Design the base of a server's host drawer, 1,000 a year. The drawer weighs 13 kg before memory and cards go in. Depths are from the drawer's front face, widths from the centreline, heights from the server's underside.

- Slides: chassis rails with lips 518.8 mm apart, centred 49 mm up; a runner is riveted to each side of the base at that height (40, 230, 420 and 610 back).
- Above: a shelf at 171.8 mm back to 130 mm, then a deck at 104 mm from 235 mm. Below: a label tag at 9.8 mm, on two rivets at -215.5 (42 and 52 back).
- Rear stop at 640 mm.
- Main board: underside 20 mm up; M3 holes at ±140 and ±220 (68 back), ±100 and ±232 (200), 0 (345), ±232 (440), ±60 and ±232 (620).
- Twelve card brackets at 20.32 mm pitch, from 136.8 on the right and -232.6 on the left. Their tips end 12.9 mm up, with rear faces 24.1 mm back, and need holding.
- Two card panels and the front plate stand inside the base. The panels' rivets are at ±110 and ±240 in the floor and 28 and 110 mm up in the sides (all 15 back), the plate's 142 and 162 mm up in the sides (20 back).
- The drive cage, with feet at ±86 (55 and 130 back), passes in 730 N rearward. Its front lip, with its rear face 1.2 mm back, has rivets at 0 and ±49.5, 19 mm up.

A U-shaped tray of 1.21 mm galvanised steel, punched and bent, gives floor and sides in one piece. It is 518 mm wide, 0.4 mm clear of each rail lip, and its floor lies 10 mm up.

The sides must pass two ceilings. At the front they rise to 170 mm, 1.8 mm under the shelf. From 110 to 195 mm back they slope down to 85 mm, 19 mm under the deck.

Fifteen 4.2 mm holes take clinched standoffs for the main board. At each card place a tongue 8 mm wide is lanced up from the floor, 0.3 mm behind the bracket's tip, so no separate clip is needed.

Four rivets hold the cage's feet. They share 730 N at about 183 N each, which presses on the sheet with 75 MPa: the holes are countersunk 0.9 mm deep, and half of that depth doesn't count, so 0.76 mm bears on a 3.2 mm rivet. In the middle of the front edge a 13 mm lip turns up and takes three more rivets from the cage.

The rear edge of the floor meets the stop.

CAD program (FreeCAD, mm):

```python
"""Pan."""

import FreeCAD as App
import Part
from FreeCAD import Vector

SIDES = (-1, 1)
T = 1.21
BEND = 2 * T
RIVET_HOLE = 3.4
SINK_D = 5.2
CLINCH_D = 4.2
TRAY_X, TRAY_Z, TRAY_Y, TRAY_TOP = 259, 10, (10, 640), 170
PAN = TRAY_Z + T
RAIL_Z = 49
SLOT_Y = 22
SLOT_PITCH = 20.32
BLANK_T = 0.91
CARDS_X = [first + i * SLOT_PITCH for first in (-232.6, 136.8) for i in range(6)]
LANCE_Y, LANCE = SLOT_Y + T + BLANK_T + 0.3 + T / 2, (8, 6)
TAG_X = -215.5
TAG_RIVETS_Y = (42, 52)
CAGE_X = 77.5
CAGE_Z = 25.5
HOST_HOLES = [(s * x, y) for s in SIDES for x, y in ((220, 68), (140, 68), (232, 200), (100, 200), (232, 440), (232, 620), (60, 620))] + [(0, 345)]

# Rivet places: (y, z) on the side walls, (y, x) under the floor, (x, z) on the front lip
RUNNER_RIVETS = [(y, RAIL_Z) for y in (40, 230, 420, 610)]
WALL_RIVETS = [(15, 28), (15, 110), (20, 142), (20, 162)]
FLOOR_RIVETS = [(y, s * x) for s in SIDES for y, x in ((15, 110), (15, 240), (55, 86), (130, 86))]
LIP_RIVETS = [(x, 19) for x in (-49.5, 0, 49.5)]


def trough(width, length, height, r):
    """A block with its two long bottom edges rounded."""
    block = Part.makeBox(width, length, height, Vector(-width / 2, 0, 0))
    edges = [e for e in block.Edges if e.CenterOfMass.z < r and abs(e.CenterOfMass.x) > r]
    return block.makeFillet(r, edges)


def lip_block(r):
    """A block with its bottom front edge rounded."""
    width = 2 * (CAGE_X - BEND)
    block = Part.makeBox(width, 20 - T, CAGE_Z - 2.5 - TRAY_Z, Vector(-width / 2, 0, 0))
    edges = [e for e in block.Edges if e.CenterOfMass.y < r and e.CenterOfMass.z < r]
    return block.makeFillet(r, edges)


def sunk_hole(place, direction):
    """A rivet hole with a 90 degree countersink at its start."""
    hole = Part.makeCylinder(RIVET_HOLE / 2, 3, place, direction)
    return hole.fuse(Part.makeCone(SINK_D / 2, 0, SINK_D / 2, place, direction))


# Floor and side walls
length, height = TRAY_Y[1] - TRAY_Y[0], TRAY_TOP - TRAY_Z
pan = trough(2 * TRAY_X, length, height, BEND)
pan = pan.cut(trough(2 * (TRAY_X - T), length, height, T).translated(Vector(0, 0, T)))
pan = pan.translated(Vector(0, TRAY_Y[0], TRAY_Z))
corners = [(110, TRAY_TOP), (195, 85), (TRAY_Y[1], 85), (TRAY_Y[1], TRAY_TOP), (110, TRAY_TOP)]
outline = Part.makePolygon([Vector(-TRAY_X, y, z) for y, z in corners])
pan = pan.cut(Part.Face(outline).extrude(Vector(2 * TRAY_X, 0, 0)))

# Front lip
lip = lip_block(BEND).cut(lip_block(T).translated(Vector(0, T, T)))
pan = pan.fuse(lip.translated(Vector(0, T, TRAY_Z))).removeSplitter()

wide, long = LANCE  # lances that hold the brackets' tips
pan = pan.cut([
    Part.makeBox(wide, long - T / 2, T, Vector(x - wide / 2, LANCE_Y + T / 2, TRAY_Z))
    for x in CARDS_X
])
pan = pan.multiFuse([
    Part.makeBox(wide, T, long - T / 2, Vector(x - wide / 2, LANCE_Y - T / 2, PAN))
    for x in CARDS_X
]).removeSplitter()

# Plain holes in the floor, the side walls and the lip
down = Vector(0, 0, -1)
holes = [Part.makeCylinder(CLINCH_D / 2, 3, Vector(x, y, PAN), down) for x, y in HOST_HOLES]
holes += [Part.makeCylinder(RIVET_HOLE / 2, 3, Vector(TAG_X, y, PAN), down) for y in TAG_RIVETS_Y]
holes += [
    Part.makeCylinder(RIVET_HOLE / 2, 2 * (TRAY_X + T), Vector(-TRAY_X - T, y, z), Vector(1, 0, 0))
    for y, z in RUNNER_RIVETS
]
holes += [
    Part.makeCylinder(RIVET_HOLE / 2, 3, Vector(x, 0, z), Vector(0, 1, 0))
    for x, z in LIP_RIVETS
]
pan = pan.cut(holes)

# Holes for flush rivets or screws, countersunk from outside
sinks = [sunk_hole(Vector(x, y, TRAY_Z), Vector(0, 0, 1)) for y, x in FLOOR_RIVETS]
for side in SIDES:
    sinks += [sunk_hole(Vector(side * TRAY_X, y, z), Vector(-side, 0, 0)) for y, z in WALL_RIVETS]
pan = pan.cut(sinks)

result = pan.removeSplitter()
Part.show(result)
```
